A small gearmotor lies beside the lead screw it drives in a gripper finger. This part ties the motor to the screw's housing and fixes the distance between their gears. The datum is the screw's axis.

- Gearmotor: axis 12.5 mm behind the screw. It has a 12 mm face, a 4 mm pilot and two M2 threads side by side, 9 mm apart.
- Housing: two M2 threads 5 mm to either side and 4.3 mm in front of the screw.
- A thrust bearing, 8 mm outside and 3.5 mm high, sits round the screw and may reach into this part.
- Motor and housing are on one side. On the other, gears run 0.3 mm from the surface.
- Room: 15 mm between the finger's side plates, from 8 mm in front of the screw to 20 mm behind.
- Load: the motor's 17 g and its gear forces, about 10 N.
- Two per gripper, 400 a year.

With only about 10 N to carry, a flat plate will do. What matters is the distance between two holes, 8.1 mm for the bearing and 4.1 mm for the motor's pilot, because it sets the gear mesh.

Laser cutting won't do: it can stray by 0.1 mm, which would take 0.07 mm of the gears' 0.1 mm backlash, and 6061 sheet is commonly 2 mm thick, not 1.9 mm. So I mill the plate from 6061 and make all its holes in one clamping, with those two 12.5 ± 0.02 mm apart. It measures 14.8 × 24.8 mm and is 1.9 mm thick. The bearing's hole goes right through, so the bearing can finish level with the plate and the drive stays short.

Gears pass 0.3 mm away, so every screw head must be flush. All four M2 screws are countersunk from the gear side. The cones take about 1.2 mm of the thickness and leave a short straight hole below.

The housing screws are the tight spot. Their heads come within 0.15 mm of the plate's edge, since the bearing blocks them from moving inward and the side plates allow no more width.

The part in CadQuery (millimetres):

```python
"""Finger motor plate."""

import cadquery as cq

WIDE, NARROW = -1, 1
SIDES = (WIDE, NARROW)
CLEAR = {1.6: 1.8, 2: 2.2, 2.5: 2.7, 3: 3.4, 5: 5.5}
SUNK_HEAD = 2.25
PLATE_IN = 29
MIDDLE = {WIDE: -14.5, NARROW: 21.5}
SPAN = {side: 2 * (PLATE_IN - side * MIDDLE[side]) for side in SIDES}
THRUST_SEAT = 8.1
MODULE = 0.5
MOTOR_PILOT = 4.1
FINGER_DRIVE = dict(pinion=23, wheel=27, plate=1.9, face_screws=9)
SCREW_FRONT = 6
HOUSING_FRONT = 12.4
FINGER_PLATE_SCREWS = (5, 10.3)


def centres(drive):
    return MODULE * (drive["pinion"] + drive["wheel"]) / 2


def face_seats(drive):
    return [(way * drive["face_screws"] / 2, centres(drive)) for way in SIDES]


FINGER_PLATE_SEATS = [(way * FINGER_PLATE_SCREWS[0], SCREW_FRONT - FINGER_PLATE_SCREWS[1]) for way in SIDES]


drive, half = FINGER_DRIVE, SPAN[NARROW] / 2 - 0.1
low, high = SCREW_FRONT - HOUSING_FRONT - 0.3, centres(drive) + 5.6
underside = cq.Workplane(cq.Plane(origin=(0, 0, -drive["plate"]), xDir=(-1, 0, 0), normal=(0, 0, -1)))

plate = (
    cq.Workplane("XY")
    .moveTo(0, (low + high) / 2)
    .rect(2 * half, high - low)
    .extrude(-drive["plate"])
    .edges("|Z and <Y").fillet(1)
    .edges("|Z and >Y").fillet(4)
)

# The thrust bearing's hole, the gearbox's pilot and its face screws
plate = (
    plate
    .pushPoints([(0, 0)]).hole(THRUST_SEAT)
    .pushPoints([(0, centres(drive))]).hole(MOTOR_PILOT)
    .copyWorkplane(underside)
    .pushPoints(face_seats(drive) + FINGER_PLATE_SEATS)
    .cskHole(CLEAR[2], SUNK_HEAD * 2, 90)
)

result = plate
```
